The top of a welding line's control box closes a U-shaped sheet-steel shell, 640 mm wide and 220 mm deep outside, with 2 mm walls and 2 mm inside radii at its two back corners. The door fills the open front, its face level with the ends of the shell's walls and its upper edge 3 mm below the shell's rim. The box hangs among grinding and welding dust, holds electronics that give off about 100 W and is 360 mm high; four tops are needed a year.

Dust and heat pull in opposite directions here: vents would cool the box, but they would let conductive dust in. The six walls have 0.9 m² between them. At about 5.5 W/m²K, 100 W warms the inside by 20 K, which the electronics can stand. The top therefore has no openings at all.

It lies between the walls, 636 mm wide, and runs from the back wall to the front plane, 218 mm deep. It covers the door's upper edge and leaves a 1 mm gap above it. Unsealed, that gap would be a slit 634 mm long, and conductive dust could drift through it onto the electronics. So a strip of closed-cell foam, 10 mm square and 630 mm long, is glued under the top after painting, flush with its front edge and between the door's two folded sides; the door, 2 mm thick, then squeezes it by 2 mm as it closes. That strip alone doesn't shut the box, as the same 1 mm gap runs down both sides of the door and under it. The floor's designer is asked for a like strip, and the door's designer for foam tape on each folded side, 2 mm thick and 10 mm wide, down its outside just behind the bend and lapped over its upper and lower edges; the gap squeezes the tape to 1 mm. Until those are fitted too, dust can still get in. The model shows the steel top alone, as its strip is a separate piece that is glued on. The two back corners are rounded by 2.5 mm, so they clear the shell's 2 mm bends and the edges can sit tight for welding.

DC01 sheet, 2 mm thick, matches the walls, so the seam heats both sides alike. A laser cuts it flat, and no folding is needed.

The model, in CadQuery:

```python
"""Box top."""

import cadquery as cq

BOX_W = 640
BOX_D = 220
BOX_T = 2
BOX_R = 2

end = (
    cq.Workplane("XY")
    .moveTo(BOX_T, -BOX_D)
    .box(BOX_W - 2 * BOX_T, BOX_D - BOX_T, BOX_T, centered=False)
    .edges("|Z and >Y")
    .fillet(BOX_R + 0.5)
)

# After painting, a foam strip 10 x 10 x 630 is glued underneath, flush with the front edge
result = end
```
